This is the control end of a tug's shell, 40 a year, seen and touched by people every day. Datum: the middle of its front face, heights from the floor.

- The tug is 500 mm wide with R100 corners. Side covers begin 200 mm back. The shell runs from 33 to 258 mm high.
- A 2 mm control panel slopes back at 30 degrees; its underside meets the front face at 186.7 mm.
- Frame walls stand 1 mm inside the skin, with M4 nuts 165 mm back, at 70 and 225 mm height.
- A bumper is bolted on at 43 mm height, with M4 at 0 and 120 mm either side; its lead enters 60 mm to one side.
- M18 distance sensors: 59 and 122 mm either side at 167 mm; one more in each corner at 94 mm, 18 degrees round from the side.
- A loudspeaker with a 68 mm cone sits behind 105 mm height.

It carries no load beyond knocks.

The nose wraps round three sides, and I make it from one sheet: 1.5 mm DC01, laser cut flat with every hole, then rolled to R100 at both corners. At 40 a year a press tool or a mould would stand idle, and one piece leaves no seam at the corners, where people brush past.

The upper edge is the awkward line. The panel slopes at 30 degrees, so the edge must rise round each corner as it goes back. I cut it square to the sheet all the way, so the panel lies on it evenly and can be welded and ground flush before powder coating.

Sensor holes are 18.5 mm for the M18 barrels. The speaker gets 114 holes of 4 mm, a grille that fingers cannot enter, with a slanted gap in the pattern. The pattern's own 47 holes would muffle the speaker: a blank three holes wide runs down over the cone's middle, so only 12 of them lie over the cone and open 4% of its area. So I fill the round over the cone with 4 mm holes at half the pitch, 6.25 x 6.5 mm: 79 holes, which open 27%. The frame screws pass through 7 x 5 mm slots that run fore and aft, so the seam to the side covers can be set after painting.

The part in CadQuery (millimetres):

```python
"""Nose."""

import math
import cadquery as cq

WIDTH = 500
CORNER_R = 100
SKIN = 1.5
LENGTH = 900
SKIRT_Z, BROW_Z, TOP_Z = 33, 189, 258  # lower edge, top of the upright face, top cover
SEAM, SEAM_GAP = 250, 1  # seams of the side covers, from the tug's middle, LENGTH / 2 behind the front face
SLOPE = 30
PANEL_T = 2
GRILLE_D, GRILLE_PITCH, GRILLE_Z = 4, (12.5, 13), 105
GRILLE = ("ooo...ooo", "ooo...ooo", "ooo...ooo", "ooo...oo.", "ooooooo.o", "oooooo.oo", "ooooo.ooo")
CONE_D = 68  # the speaker's cone; over it the grille is filled at half the pitch
SONAR_X = (59, 122)
SONAR_Z = 167
SENSOR_HOLE = 18.5
CORNER_ANGLE, CORNER_Z = 18, 94  # side-looking sensors in the nose's corners
BUMPER_Z = 43
BUMPER_SCREWS, BUMPER_LEAD_X, BUMPER_LEAD_D = (-120, 0, 120), 60, 8
SHELL_SCREWS_Y, SHELL_SCREWS_Z = (230, 285), (70, 225)  # from the tug's middle: side cover, nose or tail
TAN = math.tan(math.radians(SLOPE))
COS = math.cos(math.radians(SLOPE))
EAVE_Z = BROW_Z - PANEL_T / COS  # where the sloped panel lies on the upright face

flat = WIDTH / 2 - CORNER_R


def holes(plane, points, d, depth):
    """Round tools from a plane down into the piece."""
    return cq.Workplane(plane).pushPoints(points).circle(d / 2).extrude(-depth)


def wrap(top):
    """An end of the shell: its outer face lies on y = 0, its sides run to +y, and z is the height above the floor."""
    long = LENGTH / 2 - SEAM - SEAM_GAP / 2
    screws = [(LENGTH / 2 - SHELL_SCREWS_Y[1], z) for z in SHELL_SCREWS_Z]
    side, inside = WIDTH / 2, WIDTH / 2 - SKIN
    end = (
        cq.Workplane("XY", origin=(0, 0, SKIRT_Z))
        .moveTo(-side, long)
        .lineTo(-side, CORNER_R)
        .tangentArcPoint((-flat, 0), relative=False)
        .lineTo(flat, 0)
        .tangentArcPoint((side, CORNER_R), relative=False)
        .lineTo(side, long)
        .lineTo(inside, long)
        .lineTo(inside, CORNER_R)
        .tangentArcPoint((flat, SKIN), relative=False)
        .lineTo(-flat, SKIN)
        .tangentArcPoint((-inside, CORNER_R), relative=False)
        .lineTo(-inside, long)
        .close()
        .extrude(top - SKIRT_Z)
    )
    return (
        end.cut(cq.Workplane("YZ").pushPoints(screws).slot2D(7, 5).extrude(WIDTH / 2, both=True))
        .cut(holes("XZ", [(x, BUMPER_Z) for x in BUMPER_SCREWS], 4.5, SKIN))
        .cut(holes("XZ", [(BUMPER_LEAD_X, BUMPER_Z)], BUMPER_LEAD_D, SKIN))  # the safety edge's lead
    )


def corner_plane(side, angle, z, gap):
    """A plane a gap off the outside of a rolled corner, so many degrees round from the side."""
    way = cq.Vector(side * math.cos(math.radians(angle)), -math.sin(math.radians(angle)), 0)
    return cq.Plane(cq.Vector(side * flat, CORNER_R, z) + way * (CORNER_R + gap), xDir=(0, 0, 1), normal=way)


# what the slope takes off one half, square to the sheet all round
sections = []
for angle in range(0, 91, 10):
    way = cq.Vector(math.sin(math.radians(angle)), -math.cos(math.radians(angle)), 0)
    foot = cq.Vector(flat, CORNER_R, EAVE_Z + TAN * CORNER_R * (1 + way.y)) + way * CORNER_R
    plane = cq.Plane(foot, xDir=way, normal=way.cross(cq.Vector(0, 0, 1)))
    sections.append(cq.Workplane(plane).moveTo(0, 50).rect(10, 100).val())
rake = cq.Workplane(obj=cq.Solid.makeLoft(sections))

nose = (
    wrap(TOP_Z)
    .cut(rake)
    .cut(rake.mirror("YZ"))
    .cut(cq.Workplane("XY", origin=(0, 0, EAVE_Z)).box(2 * flat, 10, 100, centered=(True, True, False)))
    .cut(
        cq.Workplane("YZ")
        .polyline([
            (CORNER_R, EAVE_Z + TAN * CORNER_R),
            (2 * CORNER_R, EAVE_Z + 2 * TAN * CORNER_R),
            (CORNER_R, EAVE_Z + 2 * CORNER_R),
        ])
        .close()
        .extrude(WIDTH, both=True)
    )
)

grille = [((i - 4) * GRILLE_PITCH[0], GRILLE_Z + (3 - j) * GRILLE_PITCH[1]) for j, row in enumerate(GRILLE)
          for i, mark in enumerate(row) if mark == "o"]
cone = [(i * GRILLE_PITCH[0] / 2, GRILLE_Z + j * GRILLE_PITCH[1] / 2) for j in range(-5, 6) for i in range(-5, 6)
        if math.hypot(i * GRILLE_PITCH[0], j * GRILLE_PITCH[1]) <= CONE_D - GRILLE_D]
nose = nose.cut(holes("XZ", set(grille + cone), GRILLE_D, SKIN))  # a set, as the two share 12 holes
nose = nose.cut(holes("XZ", [(s * x, SONAR_Z) for s in (-1, 1) for x in SONAR_X], SENSOR_HOLE, SKIN))
for side in (-1, 1):
    nose = nose.cut(holes(corner_plane(side, CORNER_ANGLE, CORNER_Z, 1), [(0, 0)], SENSOR_HOLE, 5))

result = nose
```
